- Three of these lock a resolver's stator in a motor once it has been turned to its electrical zero.
- Datum: the seat under the stator's flange, and the resolver's axis.
- The flange is 52.37 mm across and 2.36 thick. Just behind it the body is necked to 48.3 mm for 1.27 mm, then grows to 50.3 mm.
- Each clamp has an M3 thread at radius 30 mm, in a boss level with the datum.
- With the screws slack, the stator must turn freely. Tight, it must not move under vibration, even if its flange is slightly thin.
- The clamp goes on from behind, and a fitter shouldn't have to line it up.
- 9,000 are needed a year, for 3,000 motors.

A round clamp works at any angle, so the fitter just drops it on its screw. It is turned and parted from free-cutting steel bar in one chucking, then zinc plated.

The 7 mm body stands on the boss. Its edge is at radius 26.5 mm, 0.3 mm outside the flange, so the stator can turn. The lip is 9.4 mm across and reaches in to 25.3 mm, which covers the flange by 0.9 mm and clears the 50.3 mm body.

The body is 2.16 mm high, 0.2 mm less than the flange. The lip therefore lands first, and the clamp tips onto its outer heel as the screw pulls. Nearly half the screw's force goes into the flange, even one a little under size. A body of full height could bottom on the boss and leave a thin flange loose.

The lip is 1.1 mm thick, and the hole 3.2 mm.

CAD program (CadQuery, mm):

```python
"""Resolver clamp.

Its z is the screw's axis, 30 mm from the resolver's, and points to the rear.
z = 0 is the underside of the lip, 2.36 mm behind the seat under the stator's flange.
"""

import cadquery as cq

resolver_flange_t = 2.36
clamp_d, clamp_body_d, clamp_hole_d = 9.4, 7, 3.2
clamp_lip = 1.1
clamp_body_h = resolver_flange_t - 0.2  # it rocks onto its heel, so its lip squeezes even the thinnest flange

result = (
    cq.Workplane("XY")
    .circle(clamp_d / 2)
    .circle(clamp_hole_d / 2)
    .extrude(clamp_lip)
    .union(
        cq.Workplane("XY")
        .circle(clamp_body_d / 2)
        .circle(clamp_hole_d / 2)
        .extrude(-clamp_body_h)
    )
)
```
